Design the heat path between a power circuit board and the finned aluminium wall of a sealed, fanless case. Without it the board overheats.

- The board loses up to 88 W through its back, which carries bare conductors at 19 V. The wall is earthed.
- Wall seat: flat, 90 x 96 mm, corners of 3 mm.
- Four posts, 8 mm across, rise from the seat at ±36 mm along the 90 mm side and ±20.5 mm along the other, from the seat's centre. The board is screwed down on them, 0.8 mm above the seat.
- The board is 2 mm thick and held only at the posts, so it must not be bent.
- It has to last through daily heating and cooling. 60,000 a year are needed.

The path must conduct heat, insulate and give way under a thin board. A soft silicone sheet filled for 3 W/mK does all three; paste would not keep the board's conductors off the wall.

The posts fix the gap at 0.8. I take a sheet 1 mm thick, squeezed by 20%, so that it touches both faces. It still pushes the board up a little between its screws, but by less than 0.2, where the squeeze would end. Over the 72 mm between posts that is 0.2 / 72 = 0.3% at the most, less than half of the 0.75% bow that the trade allows in a new board and that its screws pull flat. The sheet must be a soft gel, though, for a firm one strains the board more at its posts. The outline is 89 x 95, half a millimetre inside the seat all round. Four holes of 9 clear the 8 mm posts.

That leaves about 8,200 mm2. With 88 W spread evenly, the drop across the pad is 88 x 0.0008 / (3 x 0.0082) = 2.9 K, or up to 3.6 K where the board has lifted and the pad is nearly 1 mm thick; right under the transistors it will be more. A flat outline with round holes needs only a steel-rule die.

The model, in build123d:

```python
"""Bridge pad."""

from build123d import *

SIDES = (-1, 1)
BRIDGE_HOLES = [(u * 36, v * 20.5) for u in SIDES for v in SIDES]
THERMAL_PAD_T = 1
BRIDGE_W = 90
BRIDGE_H = 96
POST_D = 8


def oblong(w, h, r=0):
    with BuildSketch(mode=Mode.PRIVATE) as outline:
        RectangleRounded(w, h, r) if r else Rectangle(w, h)
    return outline.sketch


BOARD_R = 3
w = BRIDGE_W - 1
h = BRIDGE_H - 1
t = THERMAL_PAD_T
r = BOARD_R
holes = BRIDGE_HOLES
hole_d = POST_D + 1
window = None

with BuildPart() as sheet:
    with BuildSketch():
        add(oblong(w, h, r))
        if holes:
            with Locations(*holes):
                Circle(hole_d / 2, mode=Mode.SUBTRACT)
        if window:
            RectangleRounded(*window, mode=Mode.SUBTRACT)
    extrude(amount=t)

result = sheet.part
```
